The cathode is the source of fresh metal in a small sputter ion pump. Gas ions strike it, and the metal they knock off binds more gas. One faces each end of the anode, a 68 x 34 mm block of eight open tubes.

With the block's centre as datum, the mounting plane is 6.5 mm beyond the tube ends. Earthed rails of 2 mm stainless steel offer flat faces there from 17 to 25 mm above and below centre, with M2.5 tapped holes 32 mm to either side and 21.5 mm above and below. The vacuum box leaves a space 88 mm long and 60 mm high, and its wall is 4 mm behind the mounting plane.

It should last 35,000 hours at 10⁻⁶ mbar. It sees ultra-high vacuum and bakes up to 300 °C, and must trap no gas. Plan for 2,000 a year.

The metal has to bind gas once it is sputtered, so the plate is titanium, grade 2. It is a flat blank, 78 x 56 x 1.5 mm, laser cut under argon because hot titanium takes up oxygen and nitrogen from air.

It reaches 5 mm past the tubes at each end and spans both rails. Flat sheet on flat rails keeps the gap to every tube at 6.5 mm. Whether 1.5 mm lasts 35,000 hours needs a life test.

Each M2.5 screw passes through a slot 7 mm long and 3.1 mm wide. A 4.7 mm screw head leaves about 1.1 mm of the slot open at each end, so gas under the head can escape. The slots also let the metals slide: in a 300 °C bake the steel outgrows the titanium by about 64 x 280 x 7.4 x 10⁻⁶ = 0.13 mm between screws.

With a 1.4 mm head on the plate, 1.1 mm remains to the box wall. That is less than the thread's engagement in a 2 mm rail, so a loose screw cannot fall out.

The model, in CadQuery:

```python
"""Cathode. The origin is on the mounting plane, opposite the anode block's centre; z points to the box wall behind."""

import cadquery as cq

CLEAR = {2.5: 3.1, 5: 5.5, 6: 7}
SHEET_T = 1.5
CATHODE_L = 78
CATHODE_H = 56
CATHODE_SLOT = 7
CATHODE_SCREW, CATHODE_SCREW_X, CATHODE_SCREW_Z = 2.5, 32, 21.5

result = (
    cq.Workplane("XY")
    .box(CATHODE_L, CATHODE_H, SHEET_T, centered=(True, True, False))
    .edges("|Z")
    .fillet(3)
    .cut(
        cq.Workplane("XY")
        .rarray(2 * CATHODE_SCREW_X, 2 * CATHODE_SCREW_Z, 2, 2)
        .slot2D(CATHODE_SLOT, CLEAR[CATHODE_SCREW])  # vents past the screw's head
        .extrude(SHEET_T)
    )
)
```
